A slim hydraulic cylinder, over a metre tall, stands on a seat beside a mast upright. Near its top it must be held to that upright.

- Barrel: 50 mm diameter, vertical, its axis 27 mm from the upright's flat face.
- The upright is 103 wide and has two M6 threads, 39 each side of the barrel's axis, at one height. The screw heads are 10 across.
- A cover plate stands 55 mm from the upright's face.
- Load: someone pulling at the barrel, 500 N away from the upright. The lifting force doesn't pass through here.
- It stays in view and is handled when a cylinder is changed.
- 240 a year.

Room settles the thickness. The barrel's far side is 52 mm from the upright and the cover 55, so only 3 mm remain. A 2 mm strap leaves 1 mm free; a machined clamp block would not fit.

It is a laser-cut strip of S235, 30 wide, rolled half round the barrel, with straight sides that run back to the upright and feet bent outward. The feet end 48 from the axis, inside the upright's width, with 6.6 holes for the M6 screws.

Pulling puts 250 N on each side. The foot bends over about 8 mm, from the screw head's rim to the strap's side: 2,000 N mm on a modulus of 20 mm³, or 100 MPa. That is safe in mild steel and lets the strap give slightly before anything breaks. Zinc plating suits a piece that touches a barrel, where paint would rub off.

The laser leaves sharp edges, and hands meet them when a cylinder is changed. So all cut edges are broken by 0.3 mm before the strip is bent and plated.

CAD program (build123d, mm):

```python
"""Cylinder strap.

The barrel's axis is the z axis, and z = 0 is the middle of the strap's width. The upright's face lies at y = -27.
OUTER_Y (that face) and CYLINDER_Y (the barrel's axis) are measured from the truck's middle; only their difference counts here.
"""

from build123d import *

OUTER_Y = 351
CYLINDER_Y = 378
CYLINDER_D = 50
STRAP_W = 30
STRAP_T = 2
STRAP_HOLE = 39
EDGE_BREAK = 0.3  # all cut edges, before the strip is bent and plated
CLEAR = {3: 3.4, 4: 4.5, 5: 5.5, 6: 6.6, 8: 9, 10: 11, 12: 13.5, 16: 17.5}
X = Vector(1, 0, 0)
Y = Vector(0, 1, 0)
SIDES = (-1, 1)  # the -x and +x sides of the barrel's axis
CUT = Mode.SUBTRACT


def outline(*corners):
    """A closed outline; a third number rounds that corner."""
    with BuildSketch() as sketch:
        Polygon(*[c[:2] for c in corners], align=None)
        for x, y, radius in (c for c in corners if len(c) == 3):
            fillet(sketch.vertices().sort_by_distance((x, y, 0))[0], radius)
    return sketch.sketch


def pad(sketch, height, plane=Plane.XY, mode=Mode.ADD):
    """Extrudes a sketch from a plane."""
    extrude(plane * sketch, amount=height, dir=plane.z_dir, mode=mode)


def boss(d, z0, z1, points=((0, 0),), plane=Plane.XY, mode=Mode.ADD):
    """Cylinders between two heights over a plane."""
    with BuildSketch() as sketch:
        with Locations(*points):
            Circle(d / 2)
    pad(sketch.sketch, z1 - z0, plane.offset(z0), mode)


def bore(d, z0, z1, points=((0, 0),), plane=Plane.XY):
    boss(d, z0, z1, points, plane, CUT)


ALONG_Y = Plane((0, 0, 0), x_dir=-X, z_dir=Y)  # for bosses and bores along y: (-x, z)

r, back = CYLINDER_D / 2 + STRAP_T, OUTER_Y - CYLINDER_Y + STRAP_T
with BuildPart() as part:
    with BuildSketch(Plane.XY.offset(-STRAP_W / 2)):
        for s in SIDES:
            add(outline((s * (STRAP_HOLE + 9), back), (s * r, back, STRAP_T), (s * r, 0), (s * (r - STRAP_T), 0), (s * (r - STRAP_T), back - STRAP_T, 2 * STRAP_T), (s * (STRAP_HOLE + 9), back - STRAP_T)))
        with BuildLine():
            for radius in (r, r - STRAP_T):
                CenterArc((0, 0), radius, 0, 180)
            for s in SIDES:
                Line((s * r, 0), (s * (r - STRAP_T), 0))
        make_face()
    extrude(amount=STRAP_W)
    bore(CLEAR[6], back - STRAP_T, back, [(s * STRAP_HOLE, 0) for s in SIDES], ALONG_Y)
    ends = part.edges().filter_by(Axis.Z).sort_by(Axis.X)
    holes = [edge for face in part.faces().filter_by(Axis.Y) for wire in face.inner_wires() for edge in wire.edges()]
    chamfer([*ends[:2], *ends[-2:], *holes], EDGE_BREAK)  # across both feet, and round the holes
    chamfer(part.faces().filter_by(Axis.Z).edges(), EDGE_BREAK)  # along the strip

result = part.part
```
